Up to four gases enter this manifold, only air and CO2 to begin with, and a rotary selector sends each to one of two outlets. It stands behind a flat panel, in a wall opening that runs from x = -20 to 162 mm and up to y = 24. The datum is the first selector's axis; selectors follow at x = 0, 30, 60 and 90, y = 0.

Each selector is a plug 17.92 mm across that goes 11 mm deep and carries its own O-ring. Its end face slides on two O-rings, 2.5 x 1.5, centred 5.3 mm above and below its axis. Gas must reach it at the centre of that face, from M5 fittings at the back.

All upper seats feed the outlet at x = 136, all lower seats the one at x = 115. Outlet stems are M8 and reach 10.5 mm in from the front. Each collecting way also needs an M5 port for a 0.5 bar relief line. M4 studs from the panel pass at x = 15 and 75, with 5.5 mm weld collars.

Supply is 2 bar, dry. 300 a year.

Crossing ways in one solid piece replace a nest of hoses. I saw 160 mm lengths of 40 x 25 mm aluminium 6061-T6 bar and mill and drill them; dry gas at 2 bar asks for nothing harder.

The selector bores are 18 mm, with a 30 degree lead-in so their O-rings go in uncut. Seats 5.5 mm wide and 1.1 mm deep hold the face O-rings. Bores and seats are cut in one set-up, because the plug's face must meet both rings evenly.

Two 6.8 mm galleries run lengthwise, 7.5 mm above and below the axis and 18.5 mm deep. That leaves 3 mm of metal under the seats and 3.1 mm at the back. Each is drilled 81 mm from both ends, so no drill has to go 160 mm, and the mouths are tapped M8 for plugs.

A cross hole from the top or bottom edge joins each gallery to its outlet; its mouth, tapped M5, is the relief port. The stud holes are countersunk to 7.5 mm to clear the weld collars.

The part in build123d (millimetres):

```python
"""Selector block. The first selector's axis, the brief's x = 0, is at x = 62 here; y is up, and z = 0 is the front face, against the panel."""

from math import radians, tan
from build123d import *

SELECTOR_X = (62, 92, 122, 152)
OUTLET_X = (177, 198)
BLOCK_X, BLOCK_H, BLOCK_T, BLOCK_STUD_X = (50, 210), 40, 25, (77, 137)
SELECTOR_D, SELECTOR_DEPTH, GALLERY, GALLERY_DEPTH = 18, 11, 7.5, 18.5
SEAT_Y, SEAT_D, SEAT_DEPTH, GAS_WAY = 5.3, 5.5, 1.1, 2.5  # two O-ring seats under each selector
LEAD_IN = 1
CUT = Mode.SUBTRACT
UP = (0, 0, 1)
DOWN = (0, 0, -1)
EAST = (1, 0, 0)
WEST = (-1, 0, 0)


def rod(d, z0, z1, at=((0, 0),), mode=Mode.ADD):
    with Locations(*[(x, y, (z0 + z1) / 2) for x, y in at]):
        Cylinder(d / 2, abs(z1 - z0), mode=mode)


def block(xs, ys, zs, mode=Mode.ADD):
    with Locations(tuple(sum(span) / 2 for span in (xs, ys, zs))):
        Box(*[abs(b - a) for a, b in (xs, ys, zs)], mode=mode)


def hole(at, along, d, depth, **more):
    """A drilled hole; more: tap, tap_depth, ream or countersink."""
    return dict(at=at, along=along, d=d, depth=depth, **more)


def drilled(holes):
    base = (Align.CENTER, Align.CENTER, Align.MIN)
    for h in holes:
        with Locations(Plane(h["at"], z_dir=h["along"])):
            Cylinder(h.get("ream", h["d"]) / 2, h["depth"], align=base, mode=CUT)
            if "tap" in h:
                Cylinder(h["tap"] / 2, h["tap_depth"], align=base, mode=CUT)
            if "countersink" in h:
                Cone(h["countersink"] / 2, 0, h["countersink"] / 2, align=base, mode=CUT)


GALLERIES = [hole((x, s * GALLERY, -GALLERY_DEPTH), way, 6.8, 81, tap=8, tap_depth=10.5) for x, way in zip(BLOCK_X, (EAST, WEST)) for s in (-1, 1)]
CROSS_WAYS = [hole((x, s * BLOCK_H / 2, -GALLERY_DEPTH), (0, -s, 0), 4.2, BLOCK_H / 2, tap=5, tap_depth=7) for x, s in zip(OUTLET_X, (-1, 1))]
SEATS = [(x, s * SEAT_Y) for x in SELECTOR_X for s in (-1, 1)]
BLOCK_HOLES = [
    *GALLERIES, *CROSS_WAYS,
    *[hole((x, 0, 0), DOWN, 6.8, 14, tap=8, tap_depth=12.5) for x in OUTLET_X], *[hole((x, 0, 0), DOWN, 3.3, GALLERY_DEPTH + 4) for x in OUTLET_X],
    *[hole((x, 0, -BLOCK_T), UP, 4.2, 9, tap=5, tap_depth=7) for x in SELECTOR_X], *[hole((x, 0, -BLOCK_T), UP, GAS_WAY, 16) for x in SELECTOR_X],
    *[hole((*p, 0), DOWN, GAS_WAY, GALLERY_DEPTH) for p in SEATS], *[hole((x, 0, 0), DOWN, 4.5, BLOCK_T + 2, countersink=7.5) for x in BLOCK_STUD_X]]

with BuildPart() as body:
    block(BLOCK_X, (-BLOCK_H / 2, BLOCK_H / 2), (-BLOCK_T, 0))
    rod(SELECTOR_D, -SELECTOR_DEPTH, 0, [(x, 0) for x in SELECTOR_X], CUT)
    with Locations(*[(x, 0, -LEAD_IN / 2) for x in SELECTOR_X]):
        Cone(SELECTOR_D / 2, SELECTOR_D / 2 + LEAD_IN * tan(radians(30)), LEAD_IN, mode=CUT)
    rod(SEAT_D, -SELECTOR_DEPTH - SEAT_DEPTH, 0, SEATS, CUT)
    drilled(BLOCK_HOLES)

result = body.part
```
